This shaft joins a hydraulic motor's coupling to the impeller of a submerged axial water pump. One end runs in an oil bath and the other in silty flood water.

Stations along the shaft, from its coupling end:
- 0 to 35 mm: coupling hub, bore 20 mm, 6 mm key.
- 43 to 73 mm: two angular contact bearings, bore 25 mm.
- 73 to 117 mm: the seal's sleeve, bore 25 mm, with an O-ring inside.
- 117 to 177 mm: impeller, bore 20 mm, 6 mm key.
- From 177 mm: a 3 mm washer and an M16 lock nut.
- 205 to 233 mm: a water-lubricated bronze bush, bore 12.3 mm.

It turns at 2,600 rpm with 75 N m, 90 N m at peak. The impeller's thrust reaches 4.3 kN. Bearings, sleeve and impeller must be held together without play. 100 a year.

Silt and water on one end call for a hard stainless steel, so I use 420, turned from quenched and tempered bar. Bearing seat and impeller seat are turned in one chucking, which keeps the impeller true in its ring.

A 31 mm collar stands before the bearings. The M16 nut draws impeller, sleeve and inner rings against it as one stack, so no other fixing is needed. The 25 mm seat ends in a taper, so that the sleeve's O-ring slides on without being cut.

The weakest section in torsion is the 20 mm seat at a keyway 3.5 mm deep. Taking only the 16.5 mm that remains, 90 N m gives 102 MPa. The coupling's key, with 26 mm of straight flank, presses on the shaft with 9,000 / (3.5 × 26) = 99 MPa.

Past the nut the shaft drops to a 12 mm tail for the bush, which steadies the end. The two keyways are milled in line.

The model, in build123d:

```python
"""Pump shaft. The seat ends in a long lead-in for the O-ring in the seal's sleeve.

It lies along z. Its coupling end, station 0 in the brief, is at z = 261.
"""

from build123d import *

BEARING_BORE = 25
COLLAR_D = 31
KEY_W = 6
KEY_DEEP = 3.5
PAIR_S = 304
IMPELLER_S = 378
IMPELLER_L = 60
SHAFT_S = 261
SHAFT_D = 20
TAIL_S = 466
TAIL_D = 12
TAIL_L = 28
COUPLING_HUB = 35
KEYS = ((SHAFT_S + COUPLING_HUB / 2, 32), (IMPELLER_S + 28, 45))  # middle, length


def outline(points, plane=Plane.XY):
    """A face through the points (x, y) or (x, y, corner radius)."""
    face = Face(Wire.make_polygon([p[:2] for p in points]))
    for x, y, r in (p for p in points if len(p) > 2):
        face = face.fillet_2d(r, [face.vertices().sort_by_distance((x, y, 0))[0]])
    return plane * (face if face.normal_at().Z > 0 else -face)


def section(points):
    """The half section (radius, z) of a round piece."""
    return outline(points, Plane.XZ)


COLLAR_S = SHAFT_S + COUPLING_HUB

r, seat, nut, end = SHAFT_D / 2 - 0.01, BEARING_BORE / 2, IMPELLER_S + IMPELLER_L - 2, TAIL_S + TAIL_L
with BuildPart() as shaft:
    revolve(section([(0, SHAFT_S), (r - 1, SHAFT_S), (r, SHAFT_S + 1), (r, COLLAR_S), (COLLAR_D / 2, COLLAR_S),
                     (COLLAR_D / 2, PAIR_S), (seat, PAIR_S), (seat, IMPELLER_S - 5),
                     (seat - 1, IMPELLER_S - 2), (r, IMPELLER_S - 2), (r, nut - 2), (8, nut), (8, TAIL_S - 4), (TAIL_D / 2, TAIL_S - 2),
                     (TAIL_D / 2, end - 1), (TAIL_D / 2 - 1, end), (0, end)]), Axis.Z)
    with BuildSketch(Plane.YZ.offset(SHAFT_D / 2 - KEY_DEEP)):
        for station, length in KEYS:
            with Locations((0, station)):
                SlotOverall(length, KEY_W, rotation=90)
    extrude(amount=KEY_W, mode=Mode.SUBTRACT)

result = shaft.part
```
